- Right half of the handle of a car charging connector; the left half closes it at x = 0.
- Datum: connector rim centre, z toward the lead, y up.
- Front: it closes round a neck 48 across, flat at 19.5, in a groove from z 38.5 to 42.9. The part behind the groove is 52 across up to z 49; tubes on it, within 42 across, reach z 56.5.
- Tail: centre at y -36.5, z 187, axis 40° downward. A soft strain relief sits there, its neck 24 across in a wall 2.5 thick, with a 30 mm flange inside.
- The 14.8 mm lead enters along that axis. A clamp bar presses it 13 mm inside the tail, with two 2.9 mm screws 23 mm apart, driven from the left.
- Loads: 100 N downward at the tail; 100 N pull on the lead; a car's wheel.
- A bare hand holds it; rain and -25 to +40 °C.
- 50,000 a year.

The wheel decides the build: a stiff shell with hoops inside. PA6-GF30 V0 is moulded with the parting on the middle plane, so every inner feature opens toward the left half.

- **Shape:** the handle narrows to about 33 mm across for the hand, then droops to the tail.
- **Wall:** 2.5 mm at the mouth, up to 4.2 mm ahead of the narrow part, 3 mm at the tail. At the waist 100 N x 73 mm over 2,170 mm³ is only 3.4 MPa with both halves closed.
- **Hoops:** five ribs, 2 to 2.4 mm thick and 7 mm high with the wall, against crushing. The wheel load is to be tested.
- **Front flange:** 4 mm thick, to fit the groove with a little play.
- **Saddle:** a hollowed rib and two bosses take the clamp bar.
- **Seam:** a rebate 2.6 mm deep takes the other half's lip and a bead of sealant. Four screw bosses pull the halves together.

CAD program (CadQuery, mm):

```python
"""Right grip shell. One shell; the screws go in from the left."""

from math import radians, tan
import cadquery as cq

WALL = 3
DRAFT = 0.6
SLOPE = tan(radians(DRAFT))
SMALL = 2.9
PILOT_RATIO = 0.85
LEAD_D = 14.8
CLAMP_BACK = 13
CLAMP_W = 12
CLAMP_TOOTH = 3.5
CLAMP_SCREWS = [(s * 11.5, 0) for s in (-1, 1)]
WELL_DEPTH = 35.5
BODY_L = WELL_DEPTH + WALL
SPIGOT = (48, 19.5)
GRIP = [(29, 0, BODY_L + 0.1, 2.5), (28.5, -0.5, 56, 2.5), (27, -1, 74, 3.5), (23.5, 1, 88, 4.2), (18.5, 4.5, 100, 4),
        (16.5, 4.5, 114, 3.5), (18, -2, 132, 3.5), (20, -12.5, 152, 3.5), (21, -25, 171, 3.2), (20.5, -36.5, 187, 3)]
GRIP_DROOP, GRIP_STEPS = 40, 20
GRIP_WALL, GRIP_FLANGE, GRIP_LIP = 2.5, 4, 2
GRIP_RIBS, GRIP_RIB_H = range(7, 16, 2), 7  # their steps along the spine, and their height with the wall
BOOT_NECK = 24


def grip_section(step):
    """Place, radius and wall of the grip at a step along its spine."""
    share = step / GRIP_STEPS
    (radius, y, z), (wall, _, _) = (
        cq.Edge.makeSpline([cq.Vector(row[k], *row[1:3]) for row in GRIP]).positionAt(share).toTuple() for k in (0, 3)
    )
    return cq.Location((0, y, z), (GRIP_DROOP * share**1.8, 0, 0)), radius, wall


def beside(place, y):
    """The point at y across the grip, as (y, z) in the seam plane."""
    return (place * cq.Location((0, y, 0))).toTuple()[0][1:]


TAIL = grip_section(GRIP_STEPS)[0]
GRIP_SCREWS = [(19, 66), (-17.5, 78), *(beside(grip_section(GRIP_RIBS[-1])[0], s * 12.4) for s in (-1, 1))]
GRIP_CLAMP = TAIL * cq.Location(cq.Plane((0, 0, -CLAMP_BACK), (0, 1, 0), (-1, 0, 0)))


def peg(spots, d, root, tip):
    """Drafted pins or holes along z, d across at the tip."""
    length = abs(tip - root)
    way = cq.Vector(0, 0, 1 if tip > root else -1)
    return cq.Workplane(obj=cq.Compound.makeCompound([
        cq.Solid.makeCone(d / 2 + length * SLOPE, d / 2, length, cq.Vector(x, y, root), way) for x, y in spots
    ]))


def drafted(w, h, r, root, tip, x=0):
    """A rounded oblong, laid at z = root and narrowing toward z = tip."""
    return (
        cq.Workplane("XY", origin=(x, 0, root))
        .sketch().rect(w, h).vertices().fillet(r).finalize()
        .extrude(tip - root, taper=DRAFT)
    )


def saddle(length, depth):
    """A rib with two bosses under a clamp bar; the lead lies along y."""
    body = drafted(length, CLAMP_TOOTH, 1, -depth, 0)
    for x, _ in CLAMP_SCREWS:  # gussets take the pull
        body = body.union(drafted(2.4, CLAMP_W, 1, -depth, 0, x))
    return (
        body.union(peg(CLAMP_SCREWS, 6.4, -depth, 0))
        .cut(peg(CLAMP_SCREWS, 2.1, 0, -depth))
        .cut(cq.Workplane("XZ").cylinder(CLAMP_W, LEAD_D / 2))
    )


def flatted(size, grow=0, z=0):
    """A Type 2 outline: round, with a flat on top."""
    radius, flat = size[0] / 2 + grow, size[1] + grow
    half = (radius**2 - flat**2) ** 0.5
    return cq.Workplane("XY", origin=(0, 0, z)).moveTo(-half, flat).threePointArc((0, -radius), (half, flat)).close()


def grip_body(depth=0):
    """The grip as a solid: outside at depth 0, inside at depth 1."""
    rings = [
        cq.Wire.makeCircle(radius - depth * wall, cq.Vector(0, 0, 0), cq.Vector(0, 0, 1)).moved(place)
        for place, radius, wall in map(grip_section, range(GRIP_STEPS + 1))
    ]
    return cq.Workplane(obj=cq.Solid.makeLoft(rings))


def trimmed(body, front, back):
    """The body between the mouth and the tail, each plane offset along its normal."""
    return (
        body.intersect(cq.Workplane(mouth).workplane(offset=front).rect(400, 400).extrude(300))
        .intersect(cq.Workplane(tail).workplane(offset=back).rect(400, 400).extrude(-300))
    )


def grip_laps(depths, short, height):
    """A strip between two depths along each seam, standing out to the right."""
    sections = [grip_section(step) for step in (short, *range(1, GRIP_STEPS), GRIP_STEPS - short)]
    for s in (-1, 1):
        a, b = ([beside(place, s * (radius - depth * wall)) for place, radius, wall in sections] for depth in depths)
        yield (
            cq.Workplane("YZ")
            .spline(a)
            .lineTo(*b[-1])
            .spline(b[-2::-1], includeCurrent=True)
            .close()
            .extrude(height)
        )


def across(d, x0, x1):
    """Drafted pins or holes at the grip's screws, d across at x1."""
    length = abs(x1 - x0)
    way = cq.Vector(1 if x0 > x1 else -1, 0, 0)
    return cq.Workplane(obj=cq.Compound.makeCompound([
        cq.Solid.makeCone(d / 2, d / 2 + length * SLOPE, length, cq.Vector(x1, y, z), way) for y, z in GRIP_SCREWS
    ]))


mouth = cq.Plane(cq.Location((0, 0, GRIP[0][2]), (0, -DRAFT, 0)))
tail = cq.Plane(TAIL * cq.Location((0, 0, 0), (0, DRAFT, 0)))

room = trimmed(grip_body(1), GRIP_FLANGE, -GRIP_WALL)
for place, radius, _ in map(grip_section, GRIP_RIBS):  # hoops against a car's wheel
    rib = drafted(2.6, 60, 1, -28, 1).cut(cq.Workplane("YZ").cylinder(WALL, radius - GRIP_RIB_H))
    room = room.cut(rib.val().moved(place * cq.Location((0, 0, 0), (0, -90, 0))))
room = room.cut(across(6.4, 30, 0)).cut(saddle(50, 22).val().moved(GRIP_CLAMP))

pilots = across(round(PILOT_RATIO * SMALL, 1) - 0.4, 0, 25).intersect(grip_body(0.7))

shell = (
    trimmed(grip_body().cut(room), 0.02, -0.02)
    .cut(flatted(SPIGOT, 0.15, BODY_L).extrude(GRIP_FLANGE + 1))
    .cut(cq.Workplane(cq.Plane(TAIL)).cylinder(3 * GRIP_WALL, BOOT_NECK / 2 - 0.5))
    .intersect(cq.Workplane("YZ").rect(600, 600).extrude(100))
    .cut(pilots)
)
for lap in grip_laps((0.45, 1.2), 0.15, GRIP_LIP + 0.6):  # takes the lip and a bead of sealant
    shell = shell.cut(lap)

result = shell
```
